- A toy astronaut's left forearm ends in a closed fist that holds nothing. This is its outer half, away from the body.
- Measure from the elbow axis and the arm's upright seam plane.
- The upper arm's cheek has its inner face 7.4 mm from the seam and a radius of 8.5 mm. It is 4.9 mm thick, and hollow on its inner face, 2.9 mm deep, out to a radius of 6.4 mm. Between seam and cheek, the upper arm leaves a round room of 8.8 mm radius about the axis for the forearm's tongue.
- A post of the upper arm runs through the elbow on the axis. It is 5.2 mm at its inner end and about 5.5 mm at this half's cheek.
- A child bends the elbow forward from straight to 90°. The forearm must stop against the upper arm at both ends. Behind the axis, the upper arm ends in a face that is level with the axis at the seam, and about 0.1 mm higher toward the outside with its draft. In front, its face rises from the axis, leaning 26° forward of upright.
- The inner half closes on the seam. It is never opened again, and no screw may show.
- 100,000 a year.

Both stops come from how the top is cut. Behind the elbow axis it is level with the axis at the seam, and meets the upper arm there when the arm is straight. In front it falls away at 26°. After a quarter turn, that face lies against the upper arm's leaning one. No separate stop is needed.

The elbow's tongue is 7.3 mm thick on this side, 0.1 mm short of the cheek, with an 8.5 mm radius. Its bore is 5.72 mm, because the post thickens toward this side with its draft. A recess below leaves room for the cheek to swing.

Since the forearm is never opened, I join the halves with solvent, for which ABS suits well. They meet face to face. Two 4 mm bosses with 2.1 mm sockets, 22 and 56 mm below the elbow, take the other half's dowels and keep the seam in line. The dowels reach in only 3 mm, but with sockets 6 mm deep, each boss would meet the outer wall as a solid bar 4.2 mm thick, and leave a sink mark on the outside. So I core them 10 mm deep, which still leaves over 2 mm of wall.

The wall is 1.8 mm. The curled fingers are four rounded bars, 6.6 mm wide, drawn straight out of the mould. The gate sits on the tongue's end, 4.5 mm from the axis, where the cheek covers it and is hollow, so that the gate's stub doesn't rub.

CAD program (build123d, mm):

```python
"""Left forearm outer."""

import math
from functools import cache
from build123d import *

WALL = 1.8
DRAFT, PIN_DRAFT = 1, 0.6
PLAY = 0.2  # on the diameter of a moulded pivot
POST_D = 5.2
ELBOW_R = 8.5
TONGUE_X = 7.4
ELBOW_RING_BORE = 7.8
ELBOW_RING_ROOM = 2
ELBOW_RELIEF = 26
ELBOW_ROOF = 11.5
FOREARM = [(2, 10.4, 9.6), (-8, 11.8, 11), (-18, 12.4, 12.2), (-30, 11.6, 11.8), (-43, 9.3, 9.8)]  # z, half width, half depth
HAND = [(-40, 7.4, 7.2, 9), (-48, 10.4, 10, 12.2), (-56, 12.4, 10.8, 14), (-63, 13, 10.8, 14.4)]  # z, back, palm, half depth
FINGERS = [(-9, -77), (-3, -79.5), (3, -78.5), (9, -76)]  # y, z of each knuckle
FOREARM_DOWELS = [(-22, 11.2, 11.2), (-56, 11.2, 9.6)]  # z, and their roots in the outer and the inner half
FINGER_W, FINGER_X, FINGER_BEND = 6.6, 10.2, -72.5  # the curled fingers are rounded bars, bevelled below their bend


def turned(point, angle, about=(0, 0)):
    """A point of a plane, turned anticlockwise."""
    c, s = math.cos(math.radians(angle)), math.sin(math.radians(angle))
    u, v = point[0] - about[0], point[1] - about[1]
    return about[0] + u * c - v * s, about[1] + u * s + v * c


def outline(corners, inset=0):
    """A polygon of corners (u, v) or (u, v, radius), drawn smaller all round by inset."""
    points = [Vector(*c[:2]) for c in corners]
    sense = math.copysign(1, sum(a.cross(b).Z for a, b in zip(points, points[1:] + points[:1])))
    moved, radii = [], []
    for k, corner in enumerate(corners):
        a, b = (points[k] - points[k - 1]).normalized(), (points[(k + 1) % len(points)] - points[k]).normalized()
        moved.append(points[k] + Vector(0, 0, sense).cross(a + b) * (inset / (1 + a.dot(b))))
        radii.append(max(corner[2] - inset * math.copysign(1, a.cross(b).Z * sense), 0.8) if corner[2:] else 0)
    with BuildSketch() as sketch:
        Polygon(*moved[:: int(sense)], align=None)
        for point, radius in zip(moved, radii):
            if radius:
                fillet(sketch.vertices().sort_by_distance(point)[0], radius)
    return sketch.sketch.face()


def oblong(u0, u1, v0, v1, radius=None):
    return outline([(u, v, radius) if radius else (u, v) for u, v in ((u0, v0), (u1, v0), (u1, v1), (u0, v1))])


def disc(radius, at=(0, 0)):
    return Face(Wire.make_circle(radius, Plane((*at, 0))))


def across(axis, at):
    """The plane square to an axis; its sketch has the other two axes, in their order."""
    return {"x": Plane.YZ.offset(at), "y": Plane.XZ.offset(-at), "z": Plane.XY.offset(at)}[axis]


def spot(axis, at, uv):
    return across(axis, at).from_local_coords(uv)


def prism(face, axis, root, tip, draft=0, edge=0):
    """A sketch drawn along an axis from root to tip, narrowing by the draft, with the edge of its tip rounded."""
    with BuildPart() as solid:
        extrude(face, abs(tip - root), taper=draft)
        if edge:
            fillet(max(solid.faces(), key=lambda f: abs(f.center().Z)).edges(), edge)
        if (solid.part.center().Z < 0) != ((tip < root) != (axis == "y")):
            mirror(about=Plane.XY, mode=Mode.REPLACE)
    return across(axis, root) * solid.part


def peg(d, axis, root, tip, uv=(0, 0), draft=PIN_DRAFT, lead=0):
    """A round peg or core pin, d at its tip and thicker toward its root, with a lead-in chamfer."""
    start, length = spot(axis, root, uv), abs(tip - root)
    foot = d / 2 + length * math.tan(math.radians(draft))
    end = [(d / 2, length - lead), (d / 2 - lead, length)] if lead else [(d / 2, length)]
    return Plane(start, z_dir=spot(axis, tip, uv) - start) * lathe([(0, 0), (foot, 0), *end, (0, length)])


def bore(d, axis, start, end, uv=(0, 0)):
    return peg(d, axis, start, end, uv, draft=0)


def socket(d, axis, mouth, floor, uv=(0, 0)):
    """A cored hole, d at its mouth and narrower toward its floor."""
    return peg(d - 2 * abs(floor - mouth) * math.tan(math.radians(PIN_DRAFT)), axis, mouth, floor, uv)


def half_space(axis, at, side):
    return prism(oblong(-400, 400, -400, 400), axis, at, at + side * 400)


def lathe(points):
    """A solid of revolution about z from its section (radius, z)."""
    with BuildPart() as solid:
        with BuildSketch(Plane.XZ):
            add(outline(points))
        revolve(axis=Axis.Z)
    return solid.part


def elbow_gap(side, up, inset):
    """What is cut from an arm's end (up = 1) or a forearm's top (up = -1): the faces left meet when the arm is straight, and at a right angle."""
    front = [(-ELBOW_ROOF * math.tan(math.radians(ELBOW_RELIEF)), ELBOW_ROOF), (-25, ELBOW_ROOF)] if up > 0 else [turned((-30, 0), ELBOW_RELIEF)]
    corners = [(0, 0), *front, (front[-1][0], -up * 30), (25, -up * 30), (25, 0)]
    return prism(outline(corners, -inset - 0.2), "x", side * 20, 0, PIN_DRAFT)


def half_oval(z, side, width, depth, full):
    """Half a section of forearm or hand, run on past the seam: full is 0.55 for an ellipse, and more for a squarer one."""
    x, past, lean = side * width, -side * 2, 0.04 * width
    with BuildSketch(Plane.XY.offset(z)) as section:
        with BuildLine():
            for way in (1, -1):
                Bezier((past / 4, way * depth), (x * full, way * (depth - lean)), (x, way * depth * full), (x, 0))
            Line((past / 4, -depth), (past / 4, depth))
        make_face()
    return section.sketch.face()


@cache
def forearm_body(side, inset=0):
    """The outer half (side = 1) or the inner half (side = -1) of forearm and fist."""
    knuckles, wrist = HAND[-1][0], FOREARM[-1][0]
    with BuildPart() as hand:
        loft([half_oval(z, side, (back if side > 0 else palm) - 1.1 * inset, y - 1.1 * inset, 0.85) for z, back, palm, y in HAND])
        split(bisect_by=Plane((0, 0, knuckles + inset + 0.05), z_dir=(-side * math.tan(math.radians(2 * DRAFT)), 0, 1)))
        add(half_space("x", 0, -side), mode=Mode.SUBTRACT)
    with BuildPart() as body:
        loft([half_oval(z, side, x - inset, y - inset, 0.58) for z, x, y in FOREARM])
        add(half_space("x", 0, -side), mode=Mode.SUBTRACT)
        add(half_space("z", wrist + inset + 0.5, -1), mode=Mode.SUBTRACT)
        add(elbow_gap(side, -1, inset), mode=Mode.SUBTRACT)
        add(peg(2 * (ELBOW_R + 0.3 + inset), "x", side * 20, side * (TONGUE_X - 0.3 - inset)), mode=Mode.SUBTRACT)  # room for the cheek
        add(prism(disc(ELBOW_R - inset), "x", 0, side * (TONGUE_X - PLAY / 2 - inset), 2 * DRAFT))
        add(hand.part)
        if inset:
            for y, z in FINGERS[2:]:
                reach = y + FINGER_W / 2 - inset - 0.2
                add(prism(oblong(-reach, reach, z + inset + 0.4, knuckles + 4, 2), "x", 0, side * (FINGER_X - inset - 0.3 - y / 20), 2 * DRAFT, 1.5))
        else:
            for y, z in FINGERS:
                add(prism(oblong(y - FINGER_W / 2, y + FINGER_W / 2, z, knuckles + 4, 2.6), "x", 0, side * (FINGER_X - abs(y) / 20), DRAFT, 1.5))
            if side < 0:
                add(prism(oblong(0.7 - HAND[-1][3], -10.5, knuckles - 8.5, knuckles + 3, 1.4), "x", 0, -8.2, DRAFT, 0.9))  # thumb
        split(bisect_by=Plane((side * FINGER_X, 0, FINGER_BEND), z_dir=(-side * 3, 0, 2)).offset(inset))
    return body.part


ELBOW_RING_X = TONGUE_X - PLAY / 2 - ELBOW_RING_ROOM / 2


def elbow_ring_seat():
    face = -ELBOW_RING_X - ELBOW_RING_ROOM / 2
    return bore(ELBOW_RING_BORE, "x", face - 1, face + ELBOW_RING_ROOM) + peg(ELBOW_RING_BORE - 0.2, "x", face - 0.1, face + 0.4, draft=45)


def forearm_half(side):
    """The halves meet face to face on two dowels, and are joined with solvent."""
    with BuildPart() as half:
        add(forearm_body(side))
        add(forearm_body(side, WALL), mode=Mode.SUBTRACT)
        if side < 0:
            add(peg(ELBOW_RING_BORE + 2.6, "x", -ELBOW_RING_X, ELBOW_RING_ROOM / 2 + 1.4 - ELBOW_RING_X))
            add(elbow_ring_seat(), mode=Mode.SUBTRACT)
        add(bore(POST_D + PLAY + 0.2 + 0.12 * side, "x", -9, 9), mode=Mode.SUBTRACT)
        for z, *roots in FOREARM_DOWELS:
            add(peg(4, "x", side * roots[side < 0], 0, (0, z)))
            if side > 0:
                add(socket(2.1, "x", 0, 10, (0, z)), mode=Mode.SUBTRACT)  # deeper than the dowel, so that the boss leaves no sink mark outside
            else:
                add(peg(1.95, "x", 0, 3, (0, z), lead=0.3))
    return half.part


@cache
def make_left_forearm_outer():
    return forearm_half(1)


result = make_left_forearm_outer()
```
